- Keeps mud and rain out of a door lock's keyhole, and water out of the hole that the lock sits in.
- Datum: lock axis and the painted face that the lock is mounted on.
- Lock: 16 mm barrel through the face; round head 20 mm across and 5 mm high. A nut behind pulls the head down.
- Beside it: a handle pocket whose rounded lip starts 11.4 mm from the axis. The folded handle's bar lies 26 mm away on that side.
- On the opposite side the face ends 21 mm from the axis.
- Height: up to 12 mm above the face.
- It must not get lost, and must open with a gloved finger.
- Sun, frost and road dirt.
- One per latch, 50,000 a year.

A loose cap would be lost within weeks, so base, strap and lid are one piece, compression moulded in EPDM, which stands sun and frost.

The base is a ring 1.5 mm thick with a 16 mm bore. The lock's head clamps it and squeezes it by a fifth, which seals the hole and anchors the cap without another fastener.

The lid's bore is 19 mm, so it grips the 20 mm head all round and shields the keyway. The lid's top and the strap are 1.5 mm thick.

The strap, 5.5 mm wide, loops down on the side away from the handle and stays within the face. Opposite it a round tab reaches 18.5 mm from the axis, out over the pocket's lip, where a finger can get under it. Lid and base are 27.5 mm across.

It is moulded shut, so it closes toward the lock by itself, but the user has to hold the lid aside for the key.

The model, in CadQuery:

```python
"""Dust cap."""

import math

import cadquery as cq

LOCK_D = 16
LOCK_HEAD = (20, 5)
CAP_D = 27.5
CAP_H = 8
CAP_WALL = 1.5
CAP_SEAM = (3, 3.8)  # top of the base, foot of the lid
CAP_GRIP = 1  # the lid's bore is this much under the lock's head
CAP_PLAY = 0.2  # round the lock's head in the base
CAP_EDGE_R = 0.6
TAB_D = 9.4
STRAP_W = 5.5
STRAP_Y = -15  # middle of the loop
ROOT_R = 2.5

r, loop = CAP_D / 2, CAP_H / 2

# lid, lift tab and the strap's root
lid = (
    cq.Sketch()
    .circle(r)
    .push([(0, STRAP_Y - loop + r / 2)])
    .rect(STRAP_W, r)
    .reset()
    .clean()
    .vertices(cq.selectors.BoxSelector((-r, STRAP_Y, -1), (r, -1, 1)))
    .fillet(ROOT_R)
    .reset()
    .push([(0, r)])
    .circle(TAB_D / 2)
    .reset()
    .clean()
)
cap = cq.Workplane("XY").placeSketch(lid).extrude(CAP_H)

# the strap loops down to the base, ending where its root fillets meet the rim; the tab overhangs
root_y = -r * math.sqrt((r + ROOT_R) ** 2 - (STRAP_W / 2 + ROOT_R) ** 2) / (r + ROOT_R)
side = (
    cq.Workplane("YZ", origin=(-CAP_D, 0, 0))
    .moveTo(CAP_D, CAP_H)
    .lineTo(STRAP_Y, CAP_H)
    .threePointArc((STRAP_Y - loop, loop), (STRAP_Y, 0))
    .lineTo(root_y, 0)
    .lineTo(root_y, CAP_WALL)
    .lineTo(STRAP_Y, CAP_WALL)
    .threePointArc((STRAP_Y - loop + CAP_WALL, loop), (STRAP_Y, CAP_H - CAP_WALL))
    .lineTo(CAP_D, CAP_H - CAP_WALL)
    .close()
    .extrude(2 * CAP_D)
)
cap = cap.intersect(side)

# the skirt that grips the lock's head
bore, head = LOCK_D / 2, LOCK_HEAD[0] / 2
skirt = (
    cq.Workplane("XZ")
    .moveTo(head - CAP_GRIP / 2, CAP_SEAM[1])
    .rect(r - head + CAP_GRIP / 2, CAP_H - CAP_WALL - CAP_SEAM[1], centered=False)
    .revolve(360, (0, 0, 0), (0, 1, 0))
)

# base ring with its rim, revolved from the strap's side
base = (
    cq.Workplane(cq.Plane(origin=(0, 0, 0), xDir=(0, -1, 0), normal=(-1, 0, 0)))
    .polyline([
        (bore, 0),
        (r, 0),
        (r, CAP_SEAM[0]),
        (head + CAP_PLAY, CAP_SEAM[0]),
        (head + CAP_PLAY, CAP_WALL),
        (bore, CAP_WALL),
    ])
    .close()
    .revolve(360, (0, 0, 0), (0, 1, 0))
)
cap = cap.union(skirt).union(base)

result = (
    cap.faces(">Z")
    .edges()
    .filter(lambda e: e.Center().y > -r + 2)
    .fillet(CAP_EDGE_R)
)
```
